The forearm of a robot spans the gap between an elbow casting and a wrist joint. Lengths are from the elbow's port face.

- The wrist's port face is at 445.9 mm.
- Elbow collar: 72 mm bore, 12 mm deep, with twenty countersunk holes for M4 × 12 screws, 6 mm from the face.
- Wrist collar: 74 mm bore, 12 mm deep, with sixteen for M3 × 10, 7.5 mm from its face.
- In each pattern one screw sits 3° off pitch: at the elbow at 12° instead of 9°, at the wrist at 165.75° instead of 168.75°. Angles run counterclockwise, seen from the wrist, from the side that faces the folded upper arm.
- Both neighbours have an 86 mm skin.
- The upper arm passes 65 mm from this part's centre line when folded.
- A wire bundle runs inside.
- With a full carton the mean bending is about 100 N m; a brake stop gives 263 N m at the elbow end.
- The carton may sag less than 1 mm from this part.
- 800 a year.

Stiffness matters more than strength here. At its waist the tube is 77 mm across with a 4 mm wall. A mean of 100 N m over 0.446 m bends it by 100 × 0.446 / 42,900 = 1 mrad, or roughly 0.4 mm at the carton. Even the full 263 N m would give only 17 MPa there, and 19 through the elbow end's threads.

The ends swell to 86 mm to meet their neighbours flush. Inside the collars they step down to spigots, with walls of 8 mm at the elbow and 7 mm at the wrist, so that the radial M4 and M3 screws get enough thread. The smallest bore is 56 mm, wide enough for the wires.

A drawn tube would need two machined ends bonded or welded on. I cast tube and spigots in one piece, in sand on a sand core, in A356-T6. Then only the spigots are milled and tapped. They have 0.02 mm of radial play, which the screws close.

The part in CadQuery (millimetres):

```python
"""Forearm tube."""

import math
import cadquery as cq

FOREARM = 557.9
WRIST_NECK = 48
ELBOW_REACH = 64
LEAD, PLAY, FLUSH = 0.5, 0.02, 0.25  # lead-in chamfer; radial play of a turned pilot; depth of a sunk head
RELIEF = 0.3
SMALL_PORT = dict(r=43, collar=40, spigot=37, high=12, screw=3, screw_z=7.5, screw_long=10, count=16, first=11.25)
FOREARM_PORT = dict(r=43, collar=40, spigot=36, high=12, screw=4, screw_z=6, screw_long=12, count=20, first=9)
OFF_PITCH = 3  # degrees, of the first screw, so that a link goes on one way only
FOREARM_TUBE = dict(ports=(FOREARM_PORT, SMALL_PORT), long=FOREARM - ELBOW_REACH - WRIST_NECK, wall=4, far_turn=180,
                    rows=[(70, 40.5), (140, 39), (220, 38.5), (300, 39), (375, 40.5)])


def polar(r, angle, z=0):
    return r * math.cos(math.radians(angle)), r * math.sin(math.radians(angle)), z


def around(count, first=0):
    return [first + 360 * k / count for k in range(count)]


def port_angles(port):
    first, *others = around(port["count"], port["first"])
    return [first + OFF_PITCH, *others]


def screw_reach(port):
    """How far a radial screw goes into the spigot."""
    return port["screw_long"] + FLUSH - (port["collar"] - port["spigot"])


def arm_outside(tube):
    """A waisted tube with a spigot at each end."""
    first, last = tube["ports"]
    long = tube["long"]
    side = [(first["r"], first["high"]), *((r, z) for z, r in tube["rows"]), (last["r"], long - last["high"])]
    ends = [[(port["spigot"] - PLAY, port["high"]), (port["spigot"] - PLAY, RELIEF + LEAD),
             (port["spigot"] - PLAY - LEAD, RELIEF), (0, RELIEF)] for port in tube["ports"]]
    return (
        cq.Workplane("XZ")
        .polyline([side[0], *ends[0], *((r, long - z) for r, z in ends[1][::-1]), side[-1]])
        .spline(side[::-1])
        .wire()
        .revolve(360, (0, 0), (0, 1))
        .rotate((0, 0, 0), (0, 0, 1), 30)
    )


def arm_room_outline(tube, past=1):
    ports, long, wall = tube["ports"], tube["long"], tube["wall"]
    first, last = (port["spigot"] - math.floor(screw_reach(port)) for port in ports)
    ends = [(port["r"] - wall - 3, port["high"] + 14) for port in ports]
    return [(0, -past), (first, -past), (first, ports[0]["high"] + 3), ends[0], *((r - wall, z) for z, r in tube["rows"]),
            (ends[1][0] + 2, long - ends[1][1]), (last, long - ports[1]["high"] - 3), (last, long + past), (0, long + past)]


def arm_holes(tube):
    holes = []
    for port, z, turn, way in zip(tube["ports"], (0, tube["long"]), (0, tube["far_turn"]), (1, -1)):
        for a in port_angles(port):
            at = polar(port["spigot"], turn + way * a, z + way * port["screw_z"])
            along = polar(-1, turn + way * a)
            holes.append(cq.Solid.makeCylinder(port["screw"] / 2, screw_reach(port) + FLUSH, cq.Vector(*at), cq.Vector(*along)))
    return cq.Compound.makeCompound(holes)


tube = FOREARM_TUBE

room = cq.Workplane("XZ").polyline(arm_room_outline(tube)).close().revolve(360, (0, 0), (0, 1))

result = arm_outside(tube).cut(room).cut(arm_holes(tube))
```
